A servo motor hangs shaft-up under a robot's deck and drives two toothed belts. I need the plate that holds it and lets the belts be tightened.

Datum: motor axis, z 0 on the motor's flange face. The motor is 60 mm square and weighs 1.4 kg, with a 50 mm spigot 3 mm high and four M5 clearance holes on a 70 mm circle at 45°; its screws come from below. Four 18 mm posts with M6 threads hang from the deck at x ±58, y −62 and 14. They slide with the motor, 12 mm toward −y and 4 mm toward +y.

The belts leave to both sides, 22.5° toward −y, between the front and rear posts, and together pull toward −y with about 200 N. Two M6 draw screws come from +y at x ±45, z 46, through a wall whose inner face is at y 45 before any sliding. Keep x within ±100. Dry hall, 60 a year.

The plate has to take threads from two directions: the motor's from below and the draw screws' from behind. A 5 mm S235 sheet does both in one piece, laser-cut, bent, tapped and zinc plated. Five millimetres gives M5 six turns of thread and M6 five.

Two tabs, 20 mm wide, fold up at the rear to z 56 and carry the M6 threads at z 46. Their outer face is at y 39. With the motor slid 4 mm back, they still clear the wall by 2 mm. Because the draw screws sit either side of the axis, they can also square the motor up.

The spigot hole is 50.4 mm and the post holes are 6.6. The outline reaches x ±68 to take the posts, which stand in front of and behind the belts, and the front edge is cut back between the two front posts. The outer corners have 6 mm radii.

The part in CadQuery (millimetres):

```python
"""Motor plate."""

import cadquery as cq

HOOD_TOP = 300
TOP_PLATE_T = 15
BAY_TOP = HOOD_TOP - TOP_PLATE_T
FLANGE = 60
SPIGOT = 50
BOLT_CIRCLE = 70
FLANGE_HOLES = [(u * BOLT_CIRCLE / 8**0.5, v * BOLT_CIRCLE / 8**0.5) for u in (-1, 1) for v in (-1, 1)]
MOTOR_PLATE_T = 5
MOTOR_POST_L = 60
MOTOR_POSTS = [(x, y) for x in (-58, 58) for y in (-62, 14)]
MOTOR_PLATE_Z = BAY_TOP - MOTOR_POST_L - MOTOR_PLATE_T
DRAW_X, DRAW_Z, DRAW_TAB_Y, DRAW_TAB_W = 45, 266, 39, 20
THROUGH = {3: 3.4, 4: 4.5, 5: 5.5, 6: 6.6, 8: 9}  # ISO 273 medium
SIDES = (-1, 1)
DRAW_SCREWS = [(s * DRAW_X, DRAW_Z) for s in SIDES]


def make_motor_plate():
    """Hangs on its four posts; the draw screws pull on its two tabs."""
    (x, front), root = MOTOR_POSTS[-2], DRAW_TAB_Y - 2 * MOTOR_PLATE_T - 4
    half = [(FLANGE / 2 + 1, FLANGE / 2 + 3), (FLANGE / 2 + 1, root), (x + 10, root), (x + 10, front - 10), (x - 10, front - 10), (FLANGE / 2 - 4, -FLANGE / 2 - 8)]
    plate = (
        cq.Workplane("XY")
        .polyline(half[::-1] + [(-u, v) for u, v in half])
        .close()
        .extrude(MOTOR_PLATE_T)
        .edges("|Z")
        .filter(lambda e: e.Center().y < 0 or abs(e.Center().x) > x)
        .fillet(6)
        .faces(">Z")
        .workplane(origin=(0, 0, 0))
        .hole(SPIGOT + 0.4)
        .pushPoints(FLANGE_HOLES)
        .hole(5)
        .pushPoints(MOTOR_POSTS)
        .hole(THROUGH[6])
    )

    t = MOTOR_PLATE_T
    top = DRAW_Z + DRAW_TAB_W / 2 - MOTOR_PLATE_Z
    for s in SIDES:
        # inside radius equals the thickness
        tab = (
            cq.Workplane("YZ", origin=(s * DRAW_X, 0, 0))
            .moveTo(root, 0)
            .lineTo(DRAW_TAB_Y - 2 * t, 0)
            .tangentArcPoint((DRAW_TAB_Y, 2 * t), relative=False)
            .lineTo(DRAW_TAB_Y, top)
            .lineTo(DRAW_TAB_Y - t, top)
            .lineTo(DRAW_TAB_Y - t, 2 * t)
            .tangentArcPoint((DRAW_TAB_Y - 2 * t, t), relative=False)
            .lineTo(root, t)
            .close()
            .extrude(DRAW_TAB_W / 2, both=True)
        )
        plate = plate.union(tab)

    screw_holes = (
        cq.Workplane("XZ", origin=(0, DRAW_TAB_Y, 0))
        .pushPoints([(u, z - MOTOR_PLATE_Z) for u, z in DRAW_SCREWS])
        .circle(6 / 2)
        .extrude(MOTOR_PLATE_T)
    )
    return plate.cut(screw_holes)


result = make_motor_plate()
```
